Behind a robot vacuum's roller, some grit always escapes rearward. Design the wiper that holds it back until the roller picks it up.

It fixes to a sloping seat on the plastic guard. The seat is 142.7 mm long, starts 6 mm above the ground and falls rearward at 25 degrees to 4 mm; the wiper lies against its underside. Two guard bars, 1.6 mm wide, cross the seat over its full depth, 48.9 and 97.0 mm from its right end. Grains of 1 mm should be stopped. The robot also climbs 3 mm edges, forwards and backwards, and the wiper must give way each time without slowing it. It works on tiles, wood and short carpet. 60,000 a year.

Rubber folds over an edge and comes back, where a moulded plastic lip would snag. It needs no shape of its own, because the seat gives the angle, so I cut it flat from 0.8 mm strip on a steel-rule die and glue it on.

The strip is 11.5 mm deep. About 4.7 mm lies on the seat and 6.8 mm hangs free. Its lower edge ends at 6 − 11.5 sin 25° − 0.8 cos 25° = 0.4 mm above the ground: low enough for 1 mm grains, yet without steady drag on a hard floor.

At 142.1 mm it leaves 0.3 mm at each end of the seat. Two notches, 2.4 mm wide, clear the guard's bars by 0.4 mm on either side. They are 5.4 mm deep, just past the seat, so the free edge stays whole over the full width and grit finds no gap there.

The part in OpenSCAD (millimetres):

```openscad
// Scraper. Flat: X across the robot, from its middle toward its left, Y from its glued edge toward the floor.
//
// The right end of the seat lies at X = -64.2.

$fn = 96;

TUFT_PITCH = 3.7;
TUFT_FIRST_X = -56;
MOUTH = [-65.5, 81, -54, -12];
GUARD_Z = 4;
GUARD_RAMP = 25;
BAR_STATIONS = [11, 24];
GUARD_BARS = [for (k = BAR_STATIONS) TUFT_FIRST_X + k * TUFT_PITCH];
SCRAPER_Z = 6;
SCRAPER_T = 0.8;
SCRAPER_L = 11.5;

module pad(x0, x1, y0, y1, r = 0) {
    offset(r = r)
        translate([x0 + r, y0 + r])
            square([x1 - x0 - 2 * r, y1 - y0 - 2 * r]);
}

linear_extrude(SCRAPER_T)
    difference() {
        pad(MOUTH[0] + 1.6, MOUTH[1] - 2.8, 0, SCRAPER_L);
        for (x = GUARD_BARS)
            pad(x - 1.2, x + 1.2, -2, (SCRAPER_Z - GUARD_Z) / sin(GUARD_RAMP) + 0.7, 0.6);
    }
```
